- Job: carries 24 fibre couplers across a 19-inch rack and holds two rear arms. Datum: centre of the front face.
- Rack: 482.6 x 43.6 mm panel; M6 screws at 465.1 x 31.75 mm; 450 mm clear between posts. Must bond electrically to them.
- Couplers: upright, 17 mm pitch, entering from the front. Bodies up to 9.4 x 13.0 mm; flanges on the face; two M2 thread-rolling screws each, 18 mm apart vertically, reaching 3 mm behind the face. Finished thickness 1.7 mm at most.
- Arms: steel feet, spot welded to the back before coating, 205 to 220 mm either side of centre, within 18.3 mm of mid-height. From 6.5 mm deep the arms reach 20.3 mm below and 19.9 mm above centre; from 10.5 mm deep, 21.8 mm above.
- Loads: 100 N forward at any coupler; 50 N down, 134 mm behind the face.
- Indoors, -25 to +70 °C. 3,000 a year.

The thickness limit comes first: 1.52 mm DC01 with about 0.07 mm of powder on each side finishes at a nominal 1.66, so sheet and coat must be gauged. Left flat, this sheet would see over 500 MPa from 100 N at the middle coupler. I fold both long edges back 10 mm, between the ears. The stress is then 76 MPa with clamped ends and 152 with free ones. Bolted ears lie between, so this needs a test against the 140 MPa yield.

The plate is turret punched, then folded. Reliefs 4 mm deep at the fold ends pass the 3 mm bend zone, so the ears stay flat.

Windows are 9.8 x 13.25 mm and still leave 9.66 x 13.11 after coating. The 1.75 mm pilots are plain, since the screws roll their own threads. Rack holes are 12 x 6.8 mm slots, which give an M6 screw 3 mm of sideways shift each way. The backs of the ears are masked and stay bare for bonding.

The part in FreeCAD (millimetres):

```python
"""Front plate. Face on z = 0, folds toward +z."""

import math

import FreeCAD as App
import Part
from FreeCAD import Vector

SHEET, BEND_R = 1.52, 1.5
BEND = SHEET + BEND_R
PANEL_W, PANEL_H, EAR_R = 482.6, 43.6, 1
RACK_SPAN, RACK_RISE, RACK_SLOT = 465.1, 31.75, (12, 6.8)
BODY_W, FOLD = 440, 10
RELIEF_W, RELIEF_D = 1.6, 4  # reliefs at the ends of the folds
PORTS, PORT_PITCH = 24, 17
WINDOW, WINDOW_R = (9.8, 13.25), 0.2  # SC simplex cut-out with room for the coat
FIX_SPAN = 18
FIX_PILOT = 1.75  # the screws roll their own threads in the coated plate

CUT = 3 * SHEET  # height of the cutters, which start at z = -SHEET
Z = Vector(0, 0, 1)


def fold_section(height):
    """Section of a right-angle bend and its flange; the outer corner lies at the origin."""
    outer = BEND - BEND * math.sqrt(0.5)
    inner = BEND - BEND_R * math.sqrt(0.5)
    a = Vector(0, 0, BEND)
    b = Vector(0, BEND, 0)
    c = Vector(0, BEND, SHEET)
    d = Vector(0, SHEET, BEND)
    e = Vector(0, SHEET, height)
    f = Vector(0, 0, height)
    edges = [
        Part.Arc(a, Vector(0, outer, outer), b),
        Part.LineSegment(b, c),
        Part.Arc(c, Vector(0, inner, inner), d),
        Part.LineSegment(d, e),
        Part.LineSegment(e, f),
        Part.LineSegment(f, a),
    ]
    return Part.Face(Part.Wire([edge.toShape() for edge in edges]))


def rounded_box(width, depth, height, radius):
    """Box centred on the z axis, with its upright edges rounded."""
    box = Part.makeBox(width, depth, height, Vector(-width / 2, -depth / 2, 0))
    upright = [e for e in box.Edges if abs(e.tangentAt(e.FirstParameter).z) > 0.9]
    return box.makeFillet(radius, upright)


def slot(length, width):
    """Cutter for a slot along x, centred on the z axis; length is overall."""
    r = width / 2
    x = length / 2 - r
    edges = [
        Part.LineSegment(Vector(-x, -r, 0), Vector(x, -r, 0)),
        Part.Arc(Vector(x, -r, 0), Vector(x + r, 0, 0), Vector(x, r, 0)),
        Part.LineSegment(Vector(x, r, 0), Vector(-x, r, 0)),
        Part.Arc(Vector(-x, r, 0), Vector(-x - r, 0, 0), Vector(-x, -r, 0)),
    ]
    wire = Part.Wire([edge.toShape() for edge in edges])
    return Part.Face(wire).extrude(Vector(0, 0, CUT))


def array(cutter, pitch_x, pitch_y, count_x, count_y):
    """Copies of a cutter on a grid centred on the plate."""
    return [
        cutter.translated(
            Vector(
                (i - (count_x - 1) / 2) * pitch_x,
                (j - (count_y - 1) / 2) * pitch_y,
                -SHEET,
            )
        )
        for i in range(count_x)
        for j in range(count_y)
    ]


plate = rounded_box(PANEL_W, PANEL_H, SHEET, EAR_R)

# round the corners of the windows
window = rounded_box(WINDOW[0], WINDOW[1], CUT, WINDOW_R)
plate = plate.cut(array(window, PORT_PITCH, 0, PORTS, 1))

bend_room = Part.makeBox(BODY_W, 2 * BEND, CUT, Vector(-BODY_W / 2, -BEND, 0))
plate = plate.cut(array(bend_room, 0, PANEL_H, 1, 2))

relief = slot(2 * RELIEF_D, RELIEF_W).rotated(Vector(0, 0, 0), Z, 90)
plate = plate.cut(array(relief, BODY_W + RELIEF_W, PANEL_H, 2, 2))

plate = plate.cut(array(slot(*RACK_SLOT), RACK_SPAN, RACK_RISE, 2, 2))

pilot = Part.makeCylinder(FIX_PILOT / 2, CUT)
plate = plate.cut(array(pilot, PORT_PITCH, FIX_SPAN, PORTS, 2))

fold = fold_section(FOLD).extrude(Vector(BODY_W, 0, 0))
fold = fold.translated(Vector(-BODY_W / 2, -PANEL_H / 2, 0))

result = plate.fuse([fold, fold.rotated(Vector(0, 0, 0), Z, 180)]).removeSplitter()
Part.show(result)
```
